One piston design is to serve both cylinders of a pneumatic gripper unit, so we need 2,400 a year. It works in a 16 mm bore at 2.5 to 8 bar and up to 300 mm/s, greased for life, and carries up to 161 N.

From its outer face inward it meets:
- a rubber cushion, 12 mm across with a 6 mm hole and 1.5 mm thick, which must stand 1 mm proud
- a 5 mm rod with an M3 thread, whose end lies 2 mm in
- a 12 x 2 mm O-ring, which seals the bore
- a ring magnet, 12 x 8 x 3 mm, for the position switches. It is brittle and must not be squeezed.

An M3 screw from the magnet's side holds everything to the rod. In one cylinder it bears on a 9 mm washer. In the other it clamps a second piston half with a 4.76 mm spigot, 1.2 mm long, which must run true. No air may leak along the screw.

Everything here is round about one axis, so it is turned from 6061-T6 and anodised. The outside, the seal groove and the rod's pilot are cut in one chucking, which keeps the seal true to the rod.

The disc is 15.7 mm across and 5 mm thick, 0.15 mm clear of the bore all round. The groove's root is 12.5 mm, which leaves 1.75 mm for a 2 mm cord. That light squeeze of about 12% keeps friction low at 2.5 bar.

A recess 0.5 mm deep leaves the cushion 1 mm proud. The rod enters a 5 mm pilot and bears on its floor, where 161 N adds about 24 MPa to the screw's clamping. Sealant in this pilot shuts the leak path along the screw.

The magnet sits on a 7.85 mm hub, 3.2 mm long. The hub takes the clamping, and the 3 mm magnet keeps 0.2 mm of freedom. A 4.8 mm pilot in the hub's end centres the second half; under the washer it does no harm.

CAD program (build123d, mm):

```python
"""Piston."""

from build123d import *

LEAD = 0.3  # lead-in chamfer
M3_CLOSE = 3.2
ROD_D = 5
PISTON_D, PISTON_T, PILOT_DEPTH, HUB_D, HUB_L = 15.7, 5, 2, 7.85, 3.2
SEAL_ROOT = 12.5
SEAL_Z = 1.2
SEAL_W = 2.65
BACK_PILOT_D = 4.8
HUB_PILOT_DEPTH = 1.5
RECESS_D = 12.2
RECESS_DEPTH = 0.5


def turned(section):
    """A solid of revolution about z through (diameter, z)."""
    with BuildPart() as piece:
        with BuildSketch(Plane.XZ):
            with BuildLine():
                Polyline(*[(d / 2, z) for d, z in section], close=True)
            make_face()
        revolve(axis=Axis.Z)
    return piece.part


def piston_outside(d, root):
    """Cushion recess and groove of either piston half, from its outer face."""
    return [(RECESS_D, RECESS_DEPTH), (RECESS_D, 0), (d - 2 * LEAD, 0), (d, LEAD),
            (d, SEAL_Z), (root, SEAL_Z), (root, SEAL_Z + SEAL_W), (d, SEAL_Z + SEAL_W),
            (d, PISTON_T - LEAD), (d - 2 * LEAD, PISTON_T)]


end = PISTON_T + HUB_L
hub = [(HUB_D, PISTON_T), (HUB_D, end - LEAD), (HUB_D - 2 * LEAD, end), (BACK_PILOT_D, end), (BACK_PILOT_D, end - HUB_PILOT_DEPTH), (M3_CLOSE, end - HUB_PILOT_DEPTH)]

result = turned(piston_outside(PISTON_D, SEAL_ROOT) + hub + [(M3_CLOSE, PILOT_DEPTH), (ROD_D, PILOT_DEPTH), (ROD_D, RECESS_DEPTH)])
```
